The link between a robot's shoulder and elbow joints. It carries all the load beyond the shoulder, and the wires run inside it.

Both ends are alike and on one axis, with their joint faces 232 mm apart. At each end:
- The joint's spigot, 104.49 mm across, reaches 15.5 mm in. Twelve M4 threads lie round it, 11.25 mm in from the face, for countersunk screws from outside.
- A 3 mm dowel stands 3 mm proud of the spigot's end, at 47.6 mm radius, midway between two of the threads and on the same side at both ends.
- A trim ring, 116.05 mm bore and 5.5 mm wide, starts at the face. A rubber band 11.5 mm wide follows on a 116 mm seat.
- An O-ring of 1.5 mm cord seals the mouth.

Loads: 240 N m peak, in bending or twist, when a joint's brake slips. Under 120 N m it may bend no more than 0.05° end to end. Weight counts. A 16 mm plug must pass. 300 a year.

Stiffness for its weight decides the middle, and the joints decide the ends. I cast it in sand, lying down with one core, in A356, then turn both sockets.

The middle is a round tube, 86 mm outside with a 4 mm wall. At 240 N m it sees 240,000 / 20,200 = 12 MPa. Under 120 N m it bends by about 0.026°, half of what is allowed. A straight tube at the joints' 120 mm, with the same wall, would hold 40 % more metal per length.

Each end flares to 120 mm. Its socket is 104.5 mm across and 16 mm deep, held to H6 so that the screws draw it onto the spigot and friction carries the load. The wall there is 5.75 mm, enough to sink the screw heads under the band. A rebate in the mouth takes the O-ring. The dowel's pocket has 0.1 mm of play, because it only sets the angle.

The model, in build123d:

```python
"""Upper arm."""

import math
from collections import namedtuple
from types import SimpleNamespace
from build123d import *

SHOULDER_OFFSET = 144.15  # J1 to the middle of the upper arm
UPPER_ARM = 360  # J2 to J3
WRIST_OFFSET = 113.5  # forearm to J5, and J4 to J6
LARGE = SimpleNamespace(
    name="Large",
    r=60, belly=63, top=78, edge=8, seam=53, slant=8.5, cap_wall=2.5, panel=46,  # drum and cap
    out=SHOULDER_OFFSET - 64, port=64, ring=5.5, band=11.5, seat=58,  # coupling: faces, bright ring, and a rubber band as wide as a countersink needs
    socket=52.25, neck=43, depth=16, seam_screws=12, m=4, seam_screw=12,  # its spigot and radial screws
    room=57.5, port_room=55.5, port_wall=6, bulkhead=(12, 22), sleeve=47, sleeve_end=25, lug=10,  # cored housing
    unit=55, unit_top=44, unit_circle=51, unit_screw=30, screws=12, first_screw=0,  # reducer size 25
    spline=43, spline_face=56, spline_circle=38.5, flange_screws=16, flange_screw=12, pitch=31, race=46,  # its output side
    output_seal=(100, 112, 6), shaft_seal=(30, 37, 4),  # lip seals: shaft, bore and width
    stator=42.5, air_gap=26, stack=(-15, 5), winding=5,  # motor
    bearing=("6806", 30, 42, 7), shoulder=16.75, lip=18.5, shaft_end=13.5, flat=1.2, shaft_bore=10,  # motor shaft
    tube_bearing=("6703", 17, 23, 4), tube=9.5, tube_seat=9, tube_bore=6.5, nut=(16, 0.75, 19),  # cable tube, and its nut: thread, pitch and flats
    plate=5, plate_circle=48, plate_screw=12, recess=42, disc=55, notch=48, notches=dict(port=19, motor=11, encoder=5.5),  # rear plate
    star_face=33.5, barrel=16, barrel_flat=15, brake_ring=21, tooth=(3, 30), pin_circle=28,  # brake; a tooth's tip, and the radius of its flanks
    slip_spring=(3, 5.5, 185), slip_nut=2.5,  # its clutch: the spring's fitted and free height and newtons; the nut's height
    code=(15, 20), window=21, pillar_circle=51, pillar_m=3, pillars=((5, 8), (24, 5)), pillar_flats=5.5, cap_screw=10, finger=8, pad=(22, 36, 22),  # rear stack
    way=52, power_d=2.1, phase_d=2, plugs=dict(port=35, tube=17, motor=39, thermistor=44, encoder=42, brake=30), clamp_angle=180, cushion=4,  # wiring
    kinds=dict(port="harness", tube="harness", motor="motor"),
    size=25, motor="85 x 20, 48 V, 3000 rpm, 1.6 N m, peak 2.7 N m", rated=120, peak=200, grams=(105, 230, 160, 380, 480, 580, 180),
)
SMALL = SimpleNamespace(
    name="Small",
    r=40.5, belly=41.5, top=57, edge=5, seam=39, slant=11, cap_wall=2, panel=29,
    out=68, port=WRIST_OFFSET - 68, ring=4, band=9, seat=39,
    socket=34.25, neck=27, depth=12, seam_screws=16, m=3, seam_screw=10,
    room=37.5, port_room=36.5, port_wall=4, bulkhead=(16, 24), sleeve=28.5, sleeve_end=12, lug=8,
    unit=37, unit_top=41, unit_circle=34, unit_screw=25, screws=8, first_screw=22.5,  # the stock gear set of size 17, ordered with a flange of 74 in place of the usual 80
    spline=30, spline_face=50, spline_circle=27, flange_screws=8, flange_screw=10, pitch=21.5, race=28.5,
    output_seal=(65, 75, 5), shaft_seal=(17, 23, 3),
    stator=25, air_gap=15, stack=(-3, 11), winding=4,
    bearing=("6803", 17, 26, 5), shoulder=9.75, lip=11, shaft_end=7.75, flat=0.6, shaft_bore=6,
    tube_bearing=("6700", 10, 15, 4), tube=5.5, tube_seat=5, tube_bore=4, nut=(10, 0.5, 12),
    plate=4.5, plate_circle=29.5, plate_screw=10, recess=25, disc=36, notch=29.5, notches=dict(port=14, motor=11, encoder=5.5),
    star_face=18, barrel=10, barrel_flat=9.2, brake_ring=13.5, tooth=(2.5, 20), pin_circle=19.5,
    slip_spring=(2, 4, 70), slip_nut=2,
    code=(10.5, 14), window=15, pillar_circle=32.5, pillar_m=2.5, pillars=((5, 8), (20, 5)), pillar_flats=4.5, cap_screw=8, finger=6, pad=(15, 21, 15),
    way=33, power_d=1.5, phase_d=1.4, plugs=dict(port=20, tube=15, motor=23.5, thermistor=26, encoder=23, brake=22, light=18), clamp_angle=90, cushion=3,
    kinds=dict(port="small harness", tube="small harness", motor="small motor"),
    size=17, motor="50 x 14, 48 V, 3000 rpm, 0.5 N m, peak 0.8 N m", rated=35, peak=54, grams=(52, 85, 55, 173, 107, 130, 42),
)
COUPLING_FIT = 0.005  # on the radius, H6/g7: so close that the radial screws draw the socket onto the spigot, and friction carries the load
SQUEEZED, GROOVE, CORD = 0.82, 1.4, 1.5  # an O-ring's gland, in cords: deep and wide; the cord of the still seals
REBATE = round(GROOVE * CORD, 1) + 0.5  # depth of the gland in a socket's mouth
LEAD = 0.5  # lead-in chamfer
RUN = 0.3  # gap between a flange and its housing
SINK = 0.1  # a countersunk head lies so far under its face
DOWEL = 3
DOWEL_PROUD = 3
WAVE_SPRING = 1  # fitted height
SEAL_STOP = 1
SEAL_BOSS = 4
WINDING_GAP = 1.2  # from the end turns to the rear plate
SUPPORT = 3
BOARD = 1.6
STAR = 1.5
STAR_GAP = 0.5
LINING, PRELOAD_RING, HUB_FLANGE, HUB_NOSE = 0.5, 1, 1.7, 1.3
CODE_RING, CODE_HUB, NUT = 2, 2, 2.5  # output code ring: height of its track and of its hub, and the nut that clamps it
CLAMP_BORE = 6.4
CLAMP_THICK = 1
for j in (LARGE, SMALL):
    j.end = j.out - j.ring - j.band - RUN  # housing's front face
    j.land, j.bore = j.output_seal[0] / 2, j.output_seal[1] / 2
    j.spigot, j.spigot_r = j.depth - 0.5, j.socket - COUPLING_FIT
    j.floor = j.out - j.depth  # bottom of the flange's socket
    j.screw_line = j.ring + j.band / 2  # radial screws, from the coupling's face
    j.dowel_circle = (j.socket + j.neck) / 2
    j.seal_face = j.unit_top + j.m + 2  # the output seal stands clear of the reducer's screws
    j.shaft_seal_face = j.bulkhead[0] + j.bearing[3] + WAVE_SPRING + SEAL_STOP
    j.boss = (j.shaft_seal[1] / 2 + SEAL_BOSS, j.shaft_seal_face + j.shaft_seal[2])  # round the shaft seal: radius and top
    j.rebate = j.spigot_r + SQUEEZED * CORD
    j.wave = (j.unit_top, j.spline_face - 2)  # wave generator's seat
    j.web = j.winding - j.stack[0] + WINDING_GAP  # rear plate's face over the winding
    j.rear_bearing = 2 - j.stack[0]
    j.hub_foot = j.rear_bearing + j.bearing[3]
    j.well_floor = j.hub_foot + 1.5
    j.bush_top = j.star_face - STAR_GAP
    j.preload_face = j.star_face - LINING - PRELOAD_RING
    j.spring_foot = j.preload_face - j.slip_spring[0]
    j.hub_flange = j.star_face + STAR + LINING
    j.hub_end = j.hub_flange + HUB_FLANGE + HUB_NOSE
    j.hub_nose = j.code[0] + 0.5
    j.steady = j.hub_end - j.tube_bearing[3]  # the tube's shoulder, on which its bearing stands
    j.shaft_rear = j.steady - WAVE_SPRING + 0.2  # step in the hub's bore; the shaft ends 0.2 short of it
    j.code_face = j.hub_end + CODE_RING
    j.code_hub = j.tube_bearing[1] / 2 + 2.5
    j.nut_face = j.code_face + CODE_HUB
    j.tube_rear = j.nut_face + NUT
    j.thread_end = j.nut_face - j.nut[1] / 2
    j.deck = j.code_face + 0.5  # top of the support plate
    j.support = j.deck - SUPPORT
    j.clamp_circle, j.clamp_level = j.tube_seat + 4, j.floor + CLAMP_THICK + CLAMP_BORE / 2
    j.board = j.deck + j.pillars[0][0]
    j.retainer = j.board + BOARD + j.pillars[1][0]
    j.kinds.update(thermistor="pair", encoder="signal", brake="pair", light="signal")
UPPER_R, UPPER_FLARE, ARM_WALL = 43, (21, 37), 4
UPPER_LENGTH = UPPER_ARM - 2 * LARGE.port
PITCH = {2: 0.4, 2.5: 0.45, 3: 0.5, 4: 0.7, 6: 1, 8: 1.25}
CLEARANCE = {2: 2.4, 2.5: 2.9, 3: 3.4, 4: 4.5, 8: 9}
FLAT_HEAD = 2.24  # ISO 10642: head over thread
POINT = math.tan(math.radians(31))  # a 118 degree drill's point, over its radius
FLIP = Rot(180, 0, 0)


def spaced(count, first=0):
    return [first + k * 360 / count for k in range(count)]


def axial(r, angles, z, up=True):
    """Places on a circle, looking along +z or -z."""
    return [Rot(0, 0, a) * Pos(r, 0, z) * (Location() if up else FLIP) for a in angles]


def radial(r, angles, z):
    """Places on a circle, looking outward."""
    return [Rot(0, 0, a) * Pos(r, 0, z) * Rot(0, 90, 0) for a in angles]


def chamfered(points):
    """Corners (r, z), or (r, z, chamfer), as plain corners."""
    plain = []
    for k, p in enumerate(points):
        here = Vector(p[:2])
        sides = (points[k - 1], points[(k + 1) % len(points)]) if len(p) > 2 else ()
        plain += [here + (Vector(q[:2]) - here).normalized() * p[2] for q in sides] or [here]
    return [(round(p.X, 4), round(p.Y, 4)) for p in plain]


def section(points):
    """Half section of a turned piece, with its chamfers."""
    with BuildSketch(Plane.XZ, mode=Mode.PRIVATE) as sketch:
        Polygon(*chamfered(points), align=None)
    return sketch.sketch


def blended(points):
    """Half section of a cast or moulded piece: corners (r, z), or (r, z, radius)."""
    with BuildSketch(Plane.XZ, mode=Mode.PRIVATE) as sketch:
        Polygon(*[p[:2] for p in points], align=None)
        for p in points:
            if len(p) > 2:
                fillet(sketch.vertices().sort_by_distance(p[:2])[0], p[2])
    return sketch.sketch


Holes = namedtuple("Holes", "places d depth tap ream sink counter pitch", defaults=(0, False, 0, None, 0))


def sunk(places, m, depth):
    return Holes(places, CLEARANCE[m], depth, sink=round(FLAT_HEAD * m + 2 * SINK, 2))


def dowel_pocket(places):
    return Holes(places, DOWEL + 0.1, DOWEL_PROUD + 0.2)


def drill(*sets):
    """Cuts sets of holes from the part that is being built."""
    cutters = []
    for h in sets:
        core = (h.d - (h.pitch or PITCH[h.d])) / 2 if h.tap else h.d / 2
        if h.counter:
            mouth = [(h.counter[0] / 2, 0.5), (h.counter[0] / 2, -h.counter[1]), (core, -h.counter[1])]
        elif h.sink:
            mouth = [(h.sink / 2, 0.5), (h.sink / 2, 0), (core, core - h.sink / 2)]
        elif h.tap:
            mouth = [(h.d / 2, 0.5), (h.d / 2, -h.tap), (core, -h.tap)]
        else:
            mouth = [(core, 0.5)]
        cutter = Solid.revolve(section([(0, 0.5), *mouth, (core, -h.depth), (0, -h.depth - core * POINT)]).face(), 360, Axis.Z)
        cutters += [place * Rot(0, 0, 60) * cutter for place in h.places]
    add(cutters, mode=Mode.SUBTRACT)


def seam_angles(j):
    return spaced(j.seam_screws, 180 / j.seam_screws)


def socket_holes(j, seam):
    return (sunk([seam * p for p in radial(j.seat, seam_angles(j), -j.screw_line)], j.m, j.seat - j.socket + 0.5),
            dowel_pocket([seam * p for p in axial(j.dowel_circle, [0], -j.depth)]))


UPPER_SEAMS = (FLIP, Pos(0, 0, UPPER_LENGTH))


def flare(j, tube, stations):
    """An arm's outside from under the band to its tube, in a coupling's frame."""
    return [(j.r, -j.ring - j.band), (j.r, -stations[0], j.r / 10), (tube, -stations[1], j.r / 4)]


def arm_socket(j):
    """The machined end of an arm."""
    return [(j.neck - 2, -j.depth), (j.socket, -j.depth), (j.socket, -REBATE), (j.rebate, -REBATE), (j.rebate, 0, LEAD), (j.seat, 0, 0.3), (j.seat, -j.ring - j.band), (j.r + 2, -j.ring - j.band), (j.r + 2, 5), (j.neck - 2, 5)]


def both_ends(half):
    return [(p[0], -p[1], *p[2:]) for p in half] + [(p[0], UPPER_LENGTH + p[1], *p[2:]) for p in half[::-1]]


def upper_arm_bore():
    return [(LARGE.neck, 0), (LARGE.neck, -UPPER_FLARE[0] - 2, 10), (UPPER_R - ARM_WALL, -UPPER_FLARE[1], 10)]


def upper_arm_holes():
    return (*socket_holes(LARGE, UPPER_SEAMS[0]), *socket_holes(LARGE, UPPER_SEAMS[1]))


with BuildPart() as part:
    revolve(blended(both_ends([(LARGE.r, 0), *flare(LARGE, UPPER_R, UPPER_FLARE)[1:]]) + both_ends(upper_arm_bore())[::-1]), Axis.Z)
    for seam in UPPER_SEAMS:
        revolve(seam * section(arm_socket(LARGE)), Axis.Z, mode=Mode.SUBTRACT)
    drill(*upper_arm_holes())

result = part.part
```
